Owners of a toy quadcopter will change broken propellers, but the rotor's shaft must stay in place. This part stays on the shaft and carries the propeller. Quantity: 400,000 a year.

Heights are above the body's seam, on the rotor's axis. The bearing's face is at 17.0 mm. The shaft, 1.95 mm and knurled, ends at 23.0 mm. Keep 0.3 mm to the bearing without using a gauge.

The propeller's hub ends at 24.0 mm and must sit firmly at that height. Its socket is 4.4 mm round with two flats 3.4 mm apart, and 7.2 mm deep, so its floor is at 31.2 mm. A chamfer opens the socket's mouth to 4.9 mm. A 1.4 x 5 tapping screw, its head at 32.3 mm, comes down through the hub and must carry no torque.

Torque is at most 9 mN m, lift 0.5 N. After a hard landing the part may rub on the bronze bearing.

It rubs on bronze, grips a knurl and holds a screw that is taken out again. Acetal does all three, and injection moulding forms the flats at no extra cost.

The lower half is a 5 mm hub from 17.3 to 24.0 mm. Its blind bore, 1.87 mm across and 5.7 mm deep, stretches by 4.3% over the knurl and bottoms on the shaft's end. That sets the 0.3 mm gap. A chamfer at its mouth leads the shaft in.

Above the shoulder a 4.2 mm stem with flats 3.2 mm apart fills the socket with 0.1 mm of room per side. Its tip meets the socket's floor at 31.2 mm and is the propeller's seat: round the 4.9 mm mouth, the 5 mm shoulder has only a ring 0.05 mm wide to bear on. The flats carry the torque, so the screw only holds the propeller down. Its 1.1 mm pilot is 5 mm deep, and the screw enters 3.9 mm. A slight taper and a chamfered tip help the owner to find the fit.

The mould parts at the shoulder. The gate is at the stem's tip, so the melt has closed up before it reaches the stretched hub. But on a plain tip the gate's mark would stand on the propeller's seat: a mark only 0.05 mm high, 1.5 mm from the axis, would tilt the propeller by 0.9° about the tip's far edge. So the gate lies in a notch, 1.2 mm wide and 0.4 mm deep, and its mark must stay lower than that. Only 1.0 mm of flat lies between the screw's thread and the tip's chamfer, too little for a closed dimple. The notch therefore starts 1.0 mm from the axis, which leaves 0.3 mm beside the thread, and runs out through one of the stem's round sides. The propeller still bears on the tip all round the rest of the screw.

The part in CadQuery (millimetres):

```python
"""Propeller adapter. z starts at the body's seam and points down: a height of 24.0 mm is z = -24."""

import math
import cadquery as cq

PILOT_D = 1.1
SHAFT_D = 1.95
SHAFT_FROM = -23
PRESS_HUB_D, KNURL_BITE = 5, 0.08  # the acetal hub stretches over the knurl's crests
TUBE_FROM = -17
END_FLOAT = 0.3
ADAPTER_D, ADAPTER_FLAT, ADAPTER_STEP, ADAPTER_END = 4.2, 3.2, -24, -31.2
GATE_W, GATE_IN, GATE_DEEP = 1.2, 1, 0.4  # the gate's notch: its width, its distance from the axis, its depth


def post(d, z0, z1, taper=0.0):
    """A round boss or core pin, d across at z0; it narrows by taper toward z1."""
    end_r = d / 2 - abs(z1 - z0) * math.tan(math.radians(taper))
    return (
        cq.Workplane("XZ")
        .polyline([(0, z0), (d / 2, z0), (end_r, z1), (0, z1)])
        .close()
        .revolve(360, (0, 0, 0), (0, 1, 0))
    )


def make_adapter():
    start = TUBE_FROM - END_FLOAT
    length = ADAPTER_STEP - ADAPTER_END
    inset = length * math.tan(math.radians(0.6))

    # two flats drive the propeller
    root = cq.Sketch().circle(ADAPTER_D / 2).rect(ADAPTER_FLAT, 6, mode="i")
    tip = cq.Sketch().circle(ADAPTER_D / 2 - inset).rect(ADAPTER_FLAT - 2 * inset, 6, mode="i")
    driver = (
        cq.Workplane("XY", origin=(0, 0, ADAPTER_STEP))
        .placeSketch(root, tip.moved(cq.Location(cq.Vector(0, 0, -length))))
        .loft()
        .faces("<Z")
        .edges()
        .chamfer(0.3)
    )

    # the notch keeps the gate's mark off the propeller's seat
    notch = cq.Workplane("XY", origin=(0, GATE_IN, ADAPTER_END)).box(
        GATE_W, ADAPTER_D, 2 * GATE_DEEP, centered=(True, False, True)
    )

    return (
        post(PRESS_HUB_D, ADAPTER_STEP, start, 0.6)
        .union(driver)
        .cut(notch)
        .cut(post(SHAFT_D - KNURL_BITE, start, SHAFT_FROM))
        .cut(post(SHAFT_D + 0.5, start, start - 0.4, 45))
        .cut(post(PILOT_D, ADAPTER_END, ADAPTER_END + 5))
    )


result = make_adapter()
```
